Please design the axle for a pair of rope sheaves at the top of a lift post.

It lies in 25.3 mm holes in two 6 mm cheeks, whose inner faces are 200 mm apart. Taking the middle between them as datum, the sheaves are centred 68 mm to each side. Each is 25 mm wide and turns on a PTFE-lined bush of 25 mm bore. A 4 mm keeper plate lies on the outer face of one cheek, its edge 10 mm from the axle's centre; it must stop the axle from sliding out. The axle goes in from the keeper's side.

Normal rope loads are small. If a lock sticks, one rope carries 36 kN and turns through 90 degrees over its sheave, which presses on the axle with 51 kN. Workshop air, some damp. 1,200 a year.

The fault load settles the material. 51 kN, 35 mm from the nearer cheek's middle, bends a 25 mm axle to some 900 to 970 MPa, depending on how the bush spreads it, far beyond plain steel. I choose 42CrMo4, hardened and tempered. Its surface still passes the usual 750 MPa yield in that case, though the bar as a whole should hold, so a proof load must confirm it.

The bushes want a smooth shaft with a little play, so the axle is ground to 24.96 mm. It is blackened, which adds no thickness worth counting.

It is 221 mm long: flush with the far cheek, and 9 mm proud at the keeper's side. There a groove 4.6 mm wide and 19 mm in diameter takes the keeper with 0.6 mm of play endways and 0.5 mm at its edge. The groove lies outside the cheeks, where the axle carries no bending. Both ends have 1 mm chamfers for entry.

The model, in FreeCAD:

```python
"""Top axle. The keeper's groove lies just above z = 0, which is the outer face of the keeper's cheek,
106 mm from the middle between the cheeks.
"""

import FreeCAD as App
import Part
from FreeCAD import Vector

BEAM_W = 200
CHEEK_T = 6
AXLE_D = 25
AXLE_FIT = AXLE_D - 0.04  # f7
KEEPER_T = 4
KEEPER_GROOVE = 19
TOP_AXLE_L = BEAM_W + 2 * CHEEK_T


def half_section(*steps):
    """The half section of a turned piece, from (diameter, z) points."""
    points = [Vector(d / 2, 0, z) for d, z in steps]
    return Part.Face(Part.makePolygon(points + points[:1]))


def groove(d, z0, z1, outside):
    return (outside, z0), (d, z0), (d, z1), (outside, z1)


length = TOP_AXLE_L

d = AXLE_FIT
axle = half_section(
    (0, -length), (d - 2, -length), (d, 1 - length), *groove(KEEPER_GROOVE, 0, KEEPER_T + 0.6, d),
    (d, 8), (d - 2, 9), (0, 9),
).revolve(Vector(0, 0, 0), Vector(0, 0, 1), 360)

result = axle
Part.show(result)
```
